A pool robot's lid is held shut by a sprung bolt, and this piece on the hull is what the bolt catches under. Measured in mm from the front axle (y, tailward), the centre line (x) and the floor (z), the bolt is 28 wide, its top lies at z 201.2 and its tip at y 47.5, and it draws back 5 to let go. The hull's skin is at z 190 here, with two flat seats at (±23, 45, 187) in 6.6 sockets, reached from below. A knob ends at y 30 and the lid begins at y 54, but above z 197.7 the panel on the lid juts forward to y 52. If someone lifts the 6 kg robot by the lid, the bolt pulls up with 60 N. It lives in sun and chlorinated water; 30,000 are needed yearly.

The bolt needs a roof to pull against and a mouth to enter by. I make a small hollow block in ASA, which stands the sun, and mould it with a straight pull.

Its roof is 2.5 mm thick, with its underside at z 201.5, so the bolt slides in with 0.3 mm to spare. The rear edge lies near y 51.2. The bolt therefore catches by about 3.7 mm and clears the edge when it draws back 5 mm. The mouth is 30 mm wide, 1 mm more than the bolt on each side, and its sides lean 3.5° because the core shuts off there.

Two 5.8 mm bosses go down into the hull's sockets and take screws from below. The bolt pulls about 4.4 mm behind them, at y 49.4. Since the rim stands clear of the skin, the block tips on the front edges of the bosses at y 42.1, and each screw sees 60 N × 7.3 / 2.9 / 2 = 76 N. Over 5 mm of a 2.9 mm thread that is 76 / (π × 2.9 × 5) = 1.7 MPa of shear, which ASA bears with ease. No screw head shows on top. The front and flanks slope in toward the top. The underside follows the skin with a 0.2 mm gap, so that the bosses bear and not the rim.

The model, in CadQuery:

```python
"""Keeper."""

import math
import cadquery as cq

SHUT_OFF = 3.5  # degrees, where steel shuts on steel
GAP = 0.2  # between trim and the skin that it lies on
NOSE_Y = -63
LATCH_Z = 198.6
LATCH_T = 2.6
KEEPER_TOP, KEEPER_BACK, KEEPER_SCREWS = 204, 51, [(-23, 45), (23, 45)]


def both(half):
    """A whole outline from its +x half."""
    return [*half, *((-p[0], *p[1:]) for p in reversed(half))]


def shrunk(points, inset, least=0.3):
    """A counter-clockwise outline (x, y, corner radius) with its sides moved in by one size, or by one for each side; no round corner gets tighter than least."""
    out, count = [], len(points)
    inset = inset if isinstance(inset, list) else [inset] * count
    for k, (x, y, r) in enumerate(points):
        here = cq.Vector(x, y)
        a = (here - cq.Vector(*points[k - 1][:2])).normalized()
        b = (cq.Vector(*points[(k + 1) % count][:2]) - here).normalized()
        turn = a.cross(b).z
        spot = here + (b * inset[k - 1] - a * inset[k]) * (1 / turn)
        out.append((spot.x, spot.y, max(r - math.copysign(1, turn) * (inset[k - 1] + inset[k]) / 2, least)))
    return out


def outline(points, z=0.0):
    """A closed wire at height z through corners (x, y, radius)."""
    corners, edges = [], []
    for k, (x, y, r) in enumerate(points):
        here = cq.Vector(x, y, z)
        a, b = ((cq.Vector(q[0], q[1], z) - here).normalized() for q in (points[k - 1], points[(k + 1) % len(points)]))
        half = math.acos(a.dot(b)) / 2
        reach = r / math.tan(half)
        corners.append((here + a * reach, here + (a + b).normalized() * (r / math.sin(half) - r), here + b * reach))
    for (a, mid, b), after in zip(corners, corners[1:] + corners[:1]):
        edges.append(cq.Edge.makeThreePointArc(a, mid, b))
        edges.append(cq.Edge.makeLine(b, after[0]))
    return cq.Wire.assembleEdges(edges)


def stack(*rings):
    """A solid with straight sides through outlines, each given as (corners, z)."""
    return cq.Solid.makeLoft([outline(*ring) for ring in rings], True)


def post(x, y, z0, z1, d, draft):
    """A round post, d across at z0, that narrows toward z1; a negative draft widens it."""
    h = z1 - z0
    return cq.Solid.makeCone(d / 2, d / 2 - h * math.tan(math.radians(draft)), h, cq.Vector(x, y, z0))


def pilot(x, y, z0, z1, d):
    """The hole for a tapping screw, d across a little way in."""
    return post(x, y, z0, z1, d + 0.1, 0.6)


def height(x, y):
    """The top of the shell: a falling nose and tail, a crown across, a hollow beside the lamps, a hump over each front wheel and a ridge along each flank."""
    bell = lambda v: math.exp(-v * v)
    spine = 191 - 33 * math.exp(-(y - NOSE_Y) / 28) - 8.5 * (max(y - 110, 0) / 162) ** 2
    hump, ridge = 17 * bell((abs(x) - 180) / 44) * bell((y + 8) / 62), 11 * bell((abs(x) - 172 - 0.1 * y) / 32) * bell((y - 135) / 105)
    return spine - 10.5 * (x / 170) ** 2 - 3 * bell((abs(x) - 92) / 40) * bell((y + 15) / 45) + hump + ridge


def deck(rise=0.0):
    """All that lies under the top of the shell, when this is raised square to itself."""
    def spot(x, y):
        normal = cq.Vector(height(x - 0.5, y) - height(x + 0.5, y), height(x, y - 0.5) - height(x, y + 0.5), 1).normalized()
        return cq.Vector(x, y, height(x, y)) + normal * rise
    grid = [[spot(15 * i, -80 + 425 * (j / 30) ** 1.5) for j in range(31)] for i in range(-15, 16)]
    return cq.Solid.extrudeLinear(cq.Face.makeSplineApprox(grid, tol=0.02, minDeg=3), cq.Vector(0, 0, -170))


def seat(x, y):
    """Height of the flat seat that the shell gives to a boss of a trim piece."""
    return round(height(x, y)) - 3


def keeper_body(inset=0.0):
    plan = both([(36, 34, 2), (55, KEEPER_BACK + 0.6, 1.2)])
    slant = [6 + inset * 1.1, 0.5 + inset * 0.8, 6 + inset * 1.1, 6 + inset * 1.1]
    sides = stack((shrunk(plan, inset * 0.8 - 0.3), 184), (shrunk(plan, inset * 0.8), 194), (shrunk(plan, slant), KEEPER_TOP))
    block = cq.Workplane("XY", origin=(0, 0, 180)).box(120, 60, KEEPER_TOP - inset - 180, centered=(True, False, False))
    return cq.Workplane(obj=sides).intersect(block)


roof = LATCH_Z + LATCH_T + 0.3
spread = 2 * (roof - 185) * math.tan(math.radians(SHUT_OFF))
slot = (
    cq.Workplane("XY", origin=(0, KEEPER_BACK, roof))
    .rect(30, 6)
    .workplane(offset=185 - roof)
    .rect(30 + spread, 6 + spread)
    .loft(ruled=True)
)

keeper = keeper_body().cut(keeper_body(KEEPER_TOP - roof)).cut(cq.Workplane(obj=deck(GAP))).cut(slot)
for x, y in KEEPER_SCREWS:
    keeper = keeper.union(cq.Workplane(obj=post(x, y, seat(x, y), KEEPER_TOP - 1, 5.8, -0.6)))
for x, y in KEEPER_SCREWS:
    keeper = keeper.cut(cq.Workplane(obj=pilot(x, y, seat(x, y), roof - 0.5, 2.3)))

result = keeper
```
